- Keeps toes from under a castor's wheel on a loaded cart. Two equal pieces are joined into a ring round each wheel.
- Datum: the wheel's axle, 62.5 above the floor.
- Wheel: 125 mm diameter, 40 wide, with a 50 mm hub. It must drop into the finished ring from above.
- Axle: an M12 bolt through fork, guard and hub. The tightened fork leaves 3.3 mm on each side of the hub for guard and play.
- A brake pedal works beside the wheel from 16 above the axle upward.
- The castor swivels; the ring should reach no more than 75 from the axle.
- Wet floors, cutting oil and knocks.
- 6,000 pieces a year.

As two equal pieces make the ring, each is an L with one side and one end. One blank and one fold then serve for both halves, which matters at 6,000 a year.

- **Sheet:** 3.04 mm S235 fits the 3.3 mm beside the hub and leaves about 0.3 mm of play. It folds and welds easily.
- **Side:** 138 mm long. It rises in an arch to the axle, where a 12.5 mm hole lets the axle bolt hold the guard, so it needs no fixings of its own. Its top is 13 above the axle, clear of the brake.
- **End:** 29 mm high, with its inner face 66 from the axle. The 62.5 mm wheel radius passes with 3.5 mm to spare.
- **Lower edge:** 20.5 mm above the floor at the ends, low enough to push a shoe aside. Between them it arches up by 12 mm.

The pieces are laser cut, folded, welded in pairs and then zinc plated, so the welds are covered too.

The model, in FreeCAD:

```python
"""Castor guard."""

import math

import FreeCAD as App
import Part
from FreeCAD import Vector

T11 = 3.04
FLOAT = 1.2  # end play across welded frames
HUB = 50
AXLE_D = 12
GUARD_GAP = HUB + FLOAT / 2
GUARD_L, GUARD_H, GUARD_LOW = 138, 29, -42


def angle(a, b, t, length, r=None):
    """A folded L: legs a along x and b along y from the outer corner, standing on z = 0."""
    r = r or t
    c = r + t  # centre of the fold, in x and y
    outer = c - c * math.sqrt(0.5)
    inner = c - r * math.sqrt(0.5)
    edges = [
        Part.Arc(Vector(0, c, 0), Vector(outer, outer, 0), Vector(c, 0, 0)).toShape(),
        *Part.makePolygon(
            [Vector(c, 0, 0), Vector(a, 0, 0), Vector(a, t, 0), Vector(c, t, 0)]
        ).Edges,
        Part.Arc(Vector(c, t, 0), Vector(inner, inner, 0), Vector(t, c, 0)).toShape(),
        *Part.makePolygon(
            [Vector(t, c, 0), Vector(t, b, 0), Vector(0, b, 0), Vector(0, c, 0)]
        ).Edges,
    ]
    return Part.Face(Part.Wire(edges)).extrude(Vector(0, 0, length))


def guard_half(inside):
    """One side and one end of a toe guard, about the axle; two are welded into a ring."""
    return angle(GUARD_L, inside + T11, T11, 2 * GUARD_H).translated(
        Vector(-GUARD_L / 2, -inside / 2 - T11, GUARD_LOW)
    )


def radius_arc(start, end, radius):
    """An arc in the XZ plane that bulges to the left of the way from start to end."""
    chord = end - start
    sag = radius - math.sqrt(radius**2 - (chord.Length / 2) ** 2)
    side = Vector(-chord.z, 0, chord.x).normalize()
    return Part.Arc(start, (start + end) * 0.5 + side * sag, end).toShape()


x, top, foot = GUARD_L / 2, GUARD_LOW + GUARD_H, 52


def point(px, pz):
    """A point of the profile, on its front plane."""
    return Vector(px, -HUB, pz)


outline = [  # it arches up to the axle
    *Part.makePolygon(
        [point(-x + 8, top), point(-x, top), point(-x, GUARD_LOW), point(-foot, GUARD_LOW)]
    ).Edges,
    Part.Arc(
        point(-foot, GUARD_LOW), point(0, GUARD_LOW + 12), point(foot, GUARD_LOW)
    ).toShape(),
    *Part.makePolygon(
        [point(foot, GUARD_LOW), point(x, GUARD_LOW), point(x, top), point(x - 8, top)]
    ).Edges,
    radius_arc(point(x - 8, top), point(10, 13), 80),
    Part.makeLine(point(10, 13), point(-10, 13)),
    radius_arc(point(-10, 13), point(-x + 8, top), 80),
]
profile = Part.Face(Part.Wire(outline)).extrude(Vector(0, 2 * HUB, 0))
axle = Part.makeCylinder((AXLE_D + 0.5) / 2, 2 * HUB, point(0, 0), Vector(0, 1, 0))
guard = guard_half(GUARD_GAP).common(profile).cut(axle)

result = guard
Part.show(result)
```
